This part guides and holds a quadcopter's slide-in battery. Datum: craft centre on the ground, y aft, z up, mm.

It stands on a plate at z 23, with M2 screws at (±27,0) and pin holes, 1.6 and 1.8, at (±25.1,2.3). Screw heads 4 wide and 0.6 high stand on the plate at (±7.9,41).

The battery is 19.4 wide, runs from z 24.2 to 40.25, enters from the rear and stops with its nose at y -23.2. Its sprung hook is 6.4 wide, with its rear face at y 4.9 and its top at z 43.1, and drops 1.25 for release. In a crash the battery pulls back with 7 N.

A contact board, 17.4 x 12.3 x 1, stands upright with its rear face at y -24.5 and its foot at z 24.2. The canopy rests at z 35 over (±7.2,-29), on 1.7 screws from below. Keep a 12.35 x 6.5 plug's way open at (0,13.2). Quantity: 12,000 a year.

The hook's lip and the rails must hold their shape under the battery's pull, so I take PA6 with 30 % glass, injection moulded.

A collar with 1.2 mm walls bridges the battery and leaves 0.3 mm above it. A hood on top holds the lip, whose lower edge at z 42.3 catches the hook by 0.8 mm. The 1.25 mm drop therefore frees it. Lip and hook lean 11 degrees, so a pull draws them together; the undercut is only 0.2 mm, but it can't be stripped off the core. The lip is 1.2 mm thick and 7.2 mm long between its ends, so springing back 0.2 mm would strain it by at least 24 x 0.6 x 0.2 / 7.2² = 5.6 %; glass-filled nylon bears about 2 % hot from the mould. The mould therefore needs a lifter in the core, which moves 0.3 mm forward, clear of the lip, as the part is ejected.

Two wings spread from the collar to the M2 screws. The rails are 1.2 mm high, so the battery clears the screw heads, and they narrow at the tail to pass between them. Ramps lead the nose in.

In front, two posts stop the battery, hold the contact board in a slot between them and carry the canopy on conical seats. The floor is open for the plug.

The model, in FreeCAD:

```python
"""Dock."""

import math

import FreeCAD as App
import Part
from FreeCAD import Vector

PLATE_Z, PLATE_T = 21, 2
DECK = PLATE_Z + PLATE_T
DRAFT = 1
WING_POST = 27
M2_CLEAR = 2.2
PIN = (25.1, 2.3)
PIN_D = 1.45
PIN_L = 0.9
PINS = [(side * PIN[0], PIN[1]) for side in (1, -1)]
USB_BODY = (12.35, 6.5)
BOARD_T = 1
COLLAR_HALF, COLLAR_FRONT, COLLAR_REAR, COLLAR_TOP, COLLAR_WALL = 13.3, -7, 6.4, 41.9, 1.2
TUNNEL_HALF, TUNNEL_TOP, RAIL_TOP = 9.85, 40.55, 24.2
HOOD_Y, HOOD_TOP, LIP_Z = 0.3, 44.5, 42.3
HOOD_BASE = [(6, HOOD_Y), (7.7, 1), (8.1, 4), (7.6, COLLAR_REAR)]
HOOD_CROWN = [(3.4, 2.9), (4.1, 3.3), (4.3, 4.6), (4.1, COLLAR_REAR - 0.1)]
WING_BASE = [(13, 8.8), (22, 4.8), (30.6, 3.4), (32.1, 2.5)]
WING_CROWN = [(13, 4.6), (22, 3.6), (29.9, 2.8), (30.8, 2)]
WING_ROOT_Z, WING_SLOPE, WING_SEAT, WING_BORE = 28.6, 9.5, 24, 4.2
RAIL_END, RAIL_HALF, RAMP, FLARE = 43, 8.3, (3, 0.35), 0.7  # ramps and flares lead the pack's nose in
RAIL_ROOT = (13.1, 8.7)  # the front and rear rails spread into the wings' roots here
PILLAR, PILLAR_D, PILLAR_BORE, PILLAR_TOP, PILLAR_CONE = (7.2, -29), 4.8, 2.4, 35, 0.5
CONTACT_Y = -24.5
CONTACT_W = 17.4
PACK_FRONT = -23.2
TONGUE_HALF = 3.2
HOOK_UNDERCUT = 0.2  # on hook and lip, 11 degrees: a pull draws them together


def tan(degrees):
    return math.tan(math.radians(degrees))


def both(half):
    """A whole outline from its half on +x."""
    return [*half, *((-x, y) for x, y in reversed(half) if x)]


def flanks(half):
    """A whole outline from its half on +y."""
    return [*((x, -y) for x, y in half), *reversed(half)]


def oblong(x0, x1, y0, y1):
    return [(x0, y0), (x1, y0), (x1, y1), (x0, y1)]


def anticlockwise(points):
    area = sum(a[0] * b[1] - b[0] * a[1] for a, b in zip(points, [*points[1:], points[0]]))
    return list(points) if area > 0 else list(points[::-1])


def closed(vectors):
    """A closed wire through 3D points."""
    return Part.makePolygon([*vectors, vectors[0]])


def outline(z, points):
    """A closed wire through points at height z."""
    return closed([Vector(x, y, z) for x, y in anticlockwise(points)])


def slab(points, half):
    """A profile of (y, z) points, extruded to half on each side of x = 0."""
    return Part.Face(closed([Vector(-half, y, z) for y, z in points])).extrude(Vector(2 * half, 0, 0))


def drafted(points, z0, z1, angle=DRAFT):
    """An outline at z0, extruded to z1; its walls lean in by angle."""
    points = anticlockwise(points)
    lean = abs(z1 - z0) * tan(angle)
    start = [Vector(x, y, z0) for x, y in points]
    end = []
    for i, here in enumerate(start):
        a = (here - start[i - 1]).normalize()
        b = (start[(i + 1) % len(start)] - here).normalize()
        na, nb = Vector(-a.y, a.x, 0), Vector(-b.y, b.x, 0)
        end.append(Vector(here.x, here.y, z1) + (na + nb) * (lean / (1 + na.dot(nb))))
    faces = [Part.Face(closed(start)), Part.Face(closed(end))]
    for i in range(len(start)):
        j = (i + 1) % len(start)
        faces.append(Part.Face(closed([start[i], start[j], end[j], end[i]])))
    shell = Part.makeShell(faces)
    shell.sewShape()
    solid = Part.makeSolid(shell)
    if solid.Volume < 0:
        solid.reverse()
    return solid


def peg(d, z0, z1, angle=DRAFT / 2):
    """A round boss or core pin, d across at z0 and narrower toward z1."""
    length = abs(z1 - z0)
    way = 1 if z1 > z0 else -1
    return Part.makeCone(d / 2, d / 2 - length * tan(angle), length, Vector(0, 0, z0), Vector(0, 0, way))


def set_pin(z, way):
    """A pin with a lead-in that stands up (1) or down (-1) from a face at z."""
    axis = Vector(0, 0, way)
    shank = Part.makeCylinder(PIN_D / 2, PIN_L - 0.3, Vector(0, 0, z), axis)
    tip = Part.makeCone(PIN_D / 2, PIN_D / 2 - 0.3, 0.3, Vector(0, 0, z + way * (PIN_L - 0.3)), axis)
    return shank.fuse(tip).removeSplitter()


def dock_wing():
    root = WING_CROWN[0][0]
    slope = math.radians(WING_SLOPE)
    crown = closed([Vector(root + (x - root) * math.cos(slope), y, WING_ROOT_Z - (x - root) * math.sin(slope))
                    for x, y in flanks(WING_CROWN)])
    wing = Part.makeLoft([outline(DECK, flanks(WING_BASE)), crown], True, True)
    wing = wing.cut(drafted(oblong(12, 16.9, -3.3, 3.3), WING_ROOT_Z + 1, RAIL_TOP, 3))  # pocket at the root
    wing = wing.cut(drafted(flanks([(18, 4.6), (23.7, 3)]), DECK, 25.7, 12))  # cored from below
    wing = wing.cut(peg(WING_BORE + 0.1, WING_ROOT_Z, WING_SEAT).translated(Vector(WING_POST, 0, 0)))
    return wing.cut(Part.makeCylinder(M2_CLEAR / 2, 10, Vector(WING_POST, 0, DECK - 1)))


def dock_room():
    """What the core forms inside the collar, up through the floor."""
    inner = COLLAR_HALF - COLLAR_WALL
    room = drafted(oblong(-inner, inner, COLLAR_FRONT + COLLAR_WALL, COLLAR_REAR - COLLAR_WALL + 0.15), DECK, TUNNEL_TOP, DRAFT / 2)
    room = room.fuse(drafted(oblong(-TUNNEL_HALF - 0.2, TUNNEL_HALF + 0.2, 0, COLLAR_REAR + 1), DECK, TUNNEL_TOP, DRAFT / 2)).removeSplitter()
    room = room.cut(dock_mouth())
    for side in (1, -1):  # wider toward the floor, so that the shut-off beside each cheek leans; the cheek's edge is flared
        sections = []
        for z, x, edge, back in ((DECK, TUNNEL_HALF - 0.8, TUNNEL_HALF + 0.4, 0),
                                 (TUNNEL_TOP, TUNNEL_HALF + 0.1, TUNNEL_HALF + 0.2, (TUNNEL_TOP - DECK) * tan(DRAFT / 2))):
            front = COLLAR_FRONT + COLLAR_WALL + back
            sections.append(outline(z, [(side * x, front - FLARE), (side * edge, front - FLARE), (side * (edge + FLARE), front),
                                        (side * (edge + FLARE), 1), (side * x, 1)]))
        room = room.fuse(Part.makeLoft(sections, True, True)).removeSplitter()
    return room


def dock_mouth():
    """The open front and top of the collar, which the cavity forms."""
    mouth = drafted(oblong(-TUNNEL_HALF - 0.2, TUNNEL_HALF + 0.2, COLLAR_FRONT - 1, 2), COLLAR_TOP, DECK, DRAFT / 2)
    return mouth.common(slab([(-9, DECK), (HOOD_Y - 1, DECK), (HOOD_Y, COLLAR_TOP), (-9, COLLAR_TOP)], 12))


def dock_lip():
    """The gap under the hood's lip that the latch passes."""
    half = TONGUE_HALF + 0.4
    return Part.makeBox(2 * half, COLLAR_WALL + 2, LIP_Z - TUNNEL_TOP, Vector(-half, COLLAR_REAR - COLLAR_WALL - 1, TUNNEL_TOP))


def dock_collar():
    """The collar's block, its top edges chamfered along the sides."""
    collar = drafted(oblong(-COLLAR_HALF, COLLAR_HALF, COLLAR_FRONT - 0.15, COLLAR_REAR + 0.15), DECK, COLLAR_TOP, DRAFT / 2)
    x = COLLAR_HALF - (COLLAR_TOP - DECK) * tan(DRAFT / 2) - 0.35
    dx = 0.35 * (1 + math.sin(math.radians(DRAFT / 2)))
    dz = 0.35 * math.cos(math.radians(DRAFT / 2))
    corner = [(x - dx, COLLAR_TOP + dz), (x + 2 * dx, COLLAR_TOP - 2 * dz), (x + 2 * dx, COLLAR_TOP + dz)]
    for side in (1, -1):
        wedge = Part.Face(closed([Vector(side * a, -10, z) for a, z in corner])).extrude(Vector(0, 20, 0))
        collar = collar.cut(wedge)
    return collar


def dock_rails(slot):
    """The rails that the pack slides on."""
    py = PILLAR[1]
    points = both([(TUNNEL_HALF, py), (TUNNEL_HALF, -RAIL_ROOT[1] - 1), *flanks([RAIL_ROOT]), (RAIL_HALF, 13), (RAIL_HALF, 37.6), (5.4, 39.6), (5.4, RAIL_END)])
    rails = Part.Face(outline(DECK, points)).extrude(Vector(0, 0, RAIL_TOP - DECK))
    for y0, y1, half in ((py - 2, slot[0] - 0.1, 4.4), (-21.5, -4.5, 6), (COLLAR_REAR - 1, 25, USB_BODY[0] / 2 + 0.3), (27.5, 36.2, 5.6)):
        window = Part.makeBox(2 * half, y1 - y0, RAIL_TOP - DECK + 2, Vector(-half, y0, DECK - 1))
        window = window.makeFillet(1, [e for e in window.Edges if e.BoundBox.ZLength > 1])
        rails = rails.cut(window)
    return rails


def make_dock():
    px, py = PILLAR
    slot = (CONTACT_Y - BOARD_T - 0.2, CONTACT_Y + 0.1)
    dock = dock_collar().cut(dock_mouth())
    dock = dock.fuse(Part.makeLoft([outline(COLLAR_TOP, both(HOOD_BASE)), outline(HOOD_TOP, both(HOOD_CROWN))], True, True)).removeSplitter()
    wing = dock_wing()
    for angle in (0, 180):
        dock = dock.fuse(wing.rotated(Vector(0, 0, 0), Vector(0, 0, 1), angle)).removeSplitter()
    dock = dock.fuse(dock_rails(slot)).removeSplitter()
    dock = dock.cut(dock_room())
    for y, (long, deep) in ((HOOD_Y - 0.9, RAMP), (RAIL_END, (0.6, 0.3))):  # ramps where the rails begin
        dock = dock.cut(slab([(y - long, RAIL_TOP), (y, RAIL_TOP - deep), (y, RAIL_TOP)], TUNNEL_HALF))
    for x, y in PINS:
        dock = dock.fuse(set_pin(DECK, -1).translated(Vector(x, y, 0)))
    lip = COLLAR_REAR - COLLAR_WALL
    dock = dock.cut(Part.makeLoft([outline(TUNNEL_TOP, oblong(-6.4, 6.4, 1.4, lip + 0.02)),
                                   outline(COLLAR_TOP - 0.3, oblong(-6.2, 6.2, 1.6, lip + 0.01)),
                                   outline(HOOD_TOP - 1, oblong(-3.7, 3.7, 3.4, lip))], True, True))  # room for the latch's hook
    dock = dock.cut(dock_lip())
    dock = dock.fuse(slab([(lip - HOOK_UNDERCUT, LIP_Z), (lip + 0.1, LIP_Z), (lip + 0.1, LIP_Z + 1), (lip, LIP_Z + 1)], TONGUE_HALF + 0.2)).removeSplitter()
    for side in (1, -1):  # pillars for the canopy and posts for the contact board
        post = [(7.7, slot[1]), (CONTACT_W / 2 + 0.15, slot[1]), (CONTACT_W / 2 + 0.15, slot[0]), (7.7, slot[0]), (7.7, py), (TUNNEL_HALF - 0.02, py), (TUNNEL_HALF - 0.02, PACK_FRONT), (7.7, PACK_FRONT)]
        dock = dock.fuse(drafted([(side * x, y) for x, y in post], RAIL_TOP, PILLAR_TOP, DRAFT / 2)).removeSplitter()
        place = Vector(side * px, py, 0)
        dock = dock.fuse(peg(PILLAR_D, DECK, PILLAR_TOP).translated(place)).removeSplitter()
        dock = dock.cut(peg(PILLAR_BORE, DECK, PILLAR_TOP).translated(place))
        dock = dock.cut(peg(PILLAR_BORE + 2 * PILLAR_CONE, PILLAR_TOP, PILLAR_TOP - 2 * PILLAR_CONE, 45).translated(place))  # centres the canopy's boss
    return dock.removeSplitter()


result = make_dock()
Part.show(result)
```
